The turning core of a wafer lock in a handle's neck. Depths are from the neck's face.

- Bore 10.5 mm to 18.6 deep, then 10 mm to 27.5. Head seat 14.4 mm, 0.6 deep.
- Five wafers, 4.4 x 1 mm, at depths 2.7 to 11.9, pitch 2.3. Each has an ear reaching 3.95 mm sideways, its top 1.2 mm below the axis when the key is in, pushed down by a spring 1.5 mm across and 3.3 long, 3 mm off centre. Ears may face either side.
- Key blade 5 x 2 x 16.7 mm, with a groove 1.5 wide and 0.45 deep along its right face (seen from outside, when locked), its middle 1 mm below the axis.
- A fixed 2 mm pin at depth 15 comes from below to 3.7 mm from the axis. It has to keep the plug in and limit it to half a turn.
- A bolt's nib, 2 mm radius, sits 3.1 to 5.3 mm to the left of the axis, seen from outside, its tip 25.4 deep. Half a turn must lift it 3.8 mm toward the face, against 6 to 15 N, and hold it there; up to 4.5 mm on the way is allowed.
- 200,000 a year.

Slots, keyway and cam in one small piece suggest zinc die casting, nickel plated against wear. Slots, spring pockets and pin groove lie in line with the die's pull; slides form the keyway, the ramp's foot and the dip behind its crest.

The body is 10.3 mm, a running fit in the bore. A 14 mm head stands 0.9 mm proud, with a 5 mm dish that leads the key in. The slots give the wafers 0.15 mm of play. At a 2.3 mm pitch, neighbouring 1.7 mm pockets would leave only 0.6 mm of wall, so they alternate left and right.

The groove for the pin runs half way round; its ends are the stops.

On the 5.6 mm tail a ramp of about 26°, 9.4 mm across, rises 4.65 mm to a crest at 146°. From 151° it falls 0.85 mm to the end of the turn. The nib settles behind the crest, and the bolt's springs then hold the plug against its stop. The nib bears on zinc along a line, so wear here needs a life test.

The model, in CadQuery:

```python
"""Plug. z points out of the neck from its face, y up; only NIB_Z and FACE_Z are measured from the window."""

from math import cos, radians, sin, tan
import cadquery as cq

PIN_DRAFT = 0.6
FACE_DRAFT = 3
PLAY = 0.15
STROKE = 3.8
HUMP = 0.7
NIB_Z = 23.6
FACE_Z = 49
HEAD_D = 14
HEAD_T = 0.9
DISH_D = 5
DISH_DEPTH = 1
HEAD_SUNK = 0.6
PLUG_D, PLUG_L, TAIL_D, TAIL_END, CAM_D = 10.3, 18.1, 5.6, 27, 9.4
CAM_START = NIB_Z - FACE_Z - 0.2  # the sloping track under the nib's middle when locked
CAM_CREST, CAM_END = NIB_Z - FACE_Z + STROKE + HUMP - 0.05, CAM_START + STROKE
CREST_FROM, CREST_TO = 146, 151  # degrees of the key's turn
PIN_D = 2
PIN_Z = -15
PIN_TIP = 3.7
WAFER_T = 1
WAFER_W = 4.4
EAR_X = 3.95
EAR_Y = -1.2
POCKET_X = 3
POCKET_D = 1.7
WAFER_SPRING = dict(wire=0.15, outer=1.5, active_coils=8, free_length=5.4, fitted_length=3.3)
CODE = "BCACB"
WAFER_Z = [-2.7 - 2.3 * k for k in range(len(CODE))]
KEY_T = 2
BLADE_W = 5
BLADE_L = 16.7
WARD_Y = -1
WARD_W = 1.5
WARD_DEPTH = 0.45


def lean(height, angle):
    return height * tan(radians(angle))


def flared(workplane, width, height, length, radius=0):
    """A rectangular prism that widens by the pin draft."""
    grow = lean(length, PIN_DRAFT)
    near = cq.Sketch().rect(width, height)
    far = cq.Sketch().rect(width + 2 * grow, height + 2 * grow)
    if radius:
        near = near.vertices().fillet(radius).reset()
        far = far.vertices().fillet(radius + grow).reset()
    return workplane.placeSketch(near, far.moved(cq.Location((0, 0, length)))).loft()


def keyway():
    """The blade's back rests on its lower wall, so the play lies above the blade."""
    depth = BLADE_L + 0.3
    way = flared(cq.Workplane("XY", origin=(0, 0.05, HEAD_T - depth)), KEY_T + 0.2, BLADE_W + PLAY, depth, 0.1)
    ward = (
        cq.Workplane("XY", origin=(KEY_T - WARD_DEPTH + 0.1, WARD_Y, HEAD_T - depth))
        .rect(KEY_T, WARD_W - 0.2)
        .extrude(depth + 1, taper=PIN_DRAFT)
    )
    dish = (
        cq.Workplane("XY", origin=(0, 0, HEAD_T - DISH_DEPTH))
        .circle(DISH_D / 2 - DISH_DEPTH * 1.5)
        .workplane(offset=DISH_DEPTH)
        .circle(DISH_D / 2)
        .loft()
    )
    return way.cut(ward).union(dish)


def plug_tail():
    """Unlocking, its ramp lifts the bolt's nib over a crest into a dip; locking, it lets the bolt's springs push it home."""
    track = [(CREST_FROM * k / 15, CAM_START + (CAM_CREST - CAM_START) * k / 15) for k in range(16)]
    track += [(CREST_TO + (180 - CREST_TO) * k / 3, CAM_CREST + (CAM_END - CAM_CREST) * k / 3) for k in range(4)]
    inner, outer = TAIL_D / 4, TAIL_D / 4 + CAM_D / 2
    sections = []
    for turn, z in track:
        angle = radians(180 - turn)
        corners = [(inner, -TAIL_END), (outer, -TAIL_END), (outer, z), (inner, z)]
        sections.append(
            cq.Wire.makePolygon([cq.Vector(r * cos(angle), r * sin(angle), h) for r, h in corners], close=True)
        )
    cam = cq.Workplane(obj=cq.Solid.makeLoft(sections, True))
    core = cq.Workplane("XY", origin=(0, 0, -TAIL_END)).circle(TAIL_D / 2).extrude(TAIL_END - PLUG_L)
    envelope = (
        cq.Workplane("XZ")
        .polyline([(0, 0), (0, -TAIL_END), (CAM_D / 2, lean(CAM_D / 2, FACE_DRAFT) - TAIL_END), (CAM_D / 2, 0)])
        .close()
        .revolve(360, (0, 0), (0, 1))
    )
    return cam.union(core).intersect(envelope)


def pin_groove():
    """The pin meets its ends at both ends of the half turn."""
    side, slope = PIN_D / 2 + 0.1, lean(PIN_D, FACE_DRAFT)
    bottom = PIN_TIP - PLAY
    groove = (
        cq.Workplane("XZ")
        .polyline([
            (bottom, PIN_Z - side),
            (bottom + PIN_D, PIN_Z - side - slope),
            (bottom + PIN_D, PIN_Z + side + slope),
            (bottom, PIN_Z + side),
        ])
        .close()
        .revolve(360, (0, 0), (0, 1))
    )
    beyond = cq.Workplane("YZ", origin=(PIN_D / 2, 0, PIN_Z)).rect(2 * PLUG_D, 2 * PLUG_D).extrude(PLUG_D)
    return groove.cut(beyond)


def spring_pockets():
    """For the wafers' springs and ears, left and right in turn; they open toward -y."""
    pockets = cq.Workplane("XY")
    for k, z in enumerate(WAFER_Z):
        floor = cq.Workplane("XZ", origin=(POCKET_X * (-1) ** k, EAR_Y + WAFER_SPRING["fitted_length"], z))
        spring = (
            floor.circle(POCKET_D / 2)
            .workplane(offset=PLUG_D)
            .circle(POCKET_D / 2 + lean(PLUG_D, PIN_DRAFT))
            .loft()
        )
        ear = flared(floor, 2 * (EAR_X - POCKET_X) + PLAY, WAFER_T + PLAY, PLUG_D, 0.1)
        pockets = pockets.union(spring.union(ear))
    return pockets


plug = (
    cq.Workplane("XZ")
    .moveTo(0, HEAD_T)
    .lineTo(HEAD_D / 2 - 0.5, HEAD_T)
    .tangentArcPoint((0.5, -0.5))
    .lineTo(HEAD_D / 2, -HEAD_SUNK)
    .lineTo(PLUG_D / 2, -HEAD_SUNK)
    .lineTo(PLUG_D / 2, -PLUG_L)
    .lineTo(0, -PLUG_L - lean(PLUG_D / 2, FACE_DRAFT))
    .close()
    .revolve(360, (0, 0), (0, 1))
    .union(plug_tail())
)
for z in WAFER_Z:
    slot = flared(cq.Workplane("XZ", origin=(0, 0, z)), WAFER_W + PLAY, WAFER_T + PLAY, PLUG_D)
    plug = plug.cut(slot.mirror("XZ", union=True))
plug = plug.cut(keyway()).cut(spring_pockets()).cut(pin_groove())

result = plug
```
